Under each of the two posts of a tile cutter goes a block that lifts the post's flat foot 20 mm above the base. The post's foot measures 39 mm along the cutter by 88 mm across; two M8 screws, 28 mm either side of the centre line, clamp post, block and base together. A ridge 4 mm wide and 5 mm high runs along the base's centre line, right under the block. When a tile is snapped, the post pulls up with as much as 1700 N and tips outward along the cutter with at most 320 N·m, so one edge of its foot bears down hard. Sites are wet; 16,000 blocks are needed a year.

This block works in compression, mostly at one edge, so material belongs under the edges of the post's foot and round the screws. It is die cast in aluminium A380, hollow from below, and powder coated.

The top matches the post's foot, 39 x 88 mm, and the sides widen downward with 1.5° of draft. The walls are 3 mm at the rim. The tipping moment puts about 320 / 0.0185 = 17 kN on one end wall; over 82 x 3 mm, that is 70 MPa, against a yield of 160 MPa.

A boss round each screw carries the clamping force straight down, and a thin rib ties it to both end walls. A notch 6 mm wide at its top and 5.4 mm high clears the ridge by 1 mm at the sides and 0.4 mm above, so the block rests on the deck and not on the ridge. Hollow, holes and notch all draw downward on one core.

The part in CadQuery (millimetres):

```python
"""Riser."""

import math
import cadquery as cq

DRAFT, CORE_DRAFT = 1.5, 3  # degrees of draft: outside, and in the hollow
CLEAR_M8 = 9
RIDGE_W = 4
PAD_T = 5
POST_SCREW_Y = 28
FLANGE_L = 39
FLANGE_W = 88
RISER_H = 20
RISER_WALL = 3
RISER_BOSS = 15
NOTCH_W, NOTCH_H = RIDGE_W + 2, PAD_T + 0.4  # clears the ridge


def slope(length, angle=DRAFT):
    return length * math.tan(math.radians(angle))


def rounded(length, width, radius):
    return cq.Sketch().rect(length, width).vertices().fillet(radius)


grown = 2 * slope(RISER_H)
posts = [(0, -POST_SCREW_Y), (0, POST_SCREW_Y)]

hollow = (
    cq.Workplane("XY")
    .placeSketch(rounded(FLANGE_L - 2 * RISER_WALL + grown, FLANGE_W - 2 * RISER_WALL + grown, 3))
    .extrude(RISER_H - RISER_WALL, taper=CORE_DRAFT)
)

riser = (
    cq.Workplane("XY")
    .placeSketch(rounded(FLANGE_L + grown, FLANGE_W + grown, 3))
    .extrude(RISER_H, taper=DRAFT)
    .cut(hollow)
    .faces("|Z")
    .faces(">Z[-2]")
    .edges()
    .fillet(1.5)
)

riser = (
    riser.pushPoints(posts)
    .rect(FLANGE_L - RISER_WALL, 2)
    .extrude(RISER_H - 1, taper=-CORE_DRAFT / 1.5)
    .pushPoints(posts)
    .circle(RISER_BOSS / 2 + 0.5)
    .extrude(RISER_H, taper=-2)
    .pushPoints(posts)
    .circle(CLEAR_M8 / 2 + slope(RISER_H, 2.5))
    .cutBlind(RISER_H, taper=2.5)
)

notch = (
    cq.Workplane("YZ")
    .polyline(
        [
            (NOTCH_W / 2 + 0.5, 0),
            (NOTCH_W / 2, NOTCH_H),
            (-NOTCH_W / 2, NOTCH_H),
            (-NOTCH_W / 2 - 0.5, 0),
        ]
    )
    .close()
    .extrude(FLANGE_L, both=True)
    .edges("|X")
    .edges(">Z")
    .fillet(1)
)

result = riser.cut(notch)
```
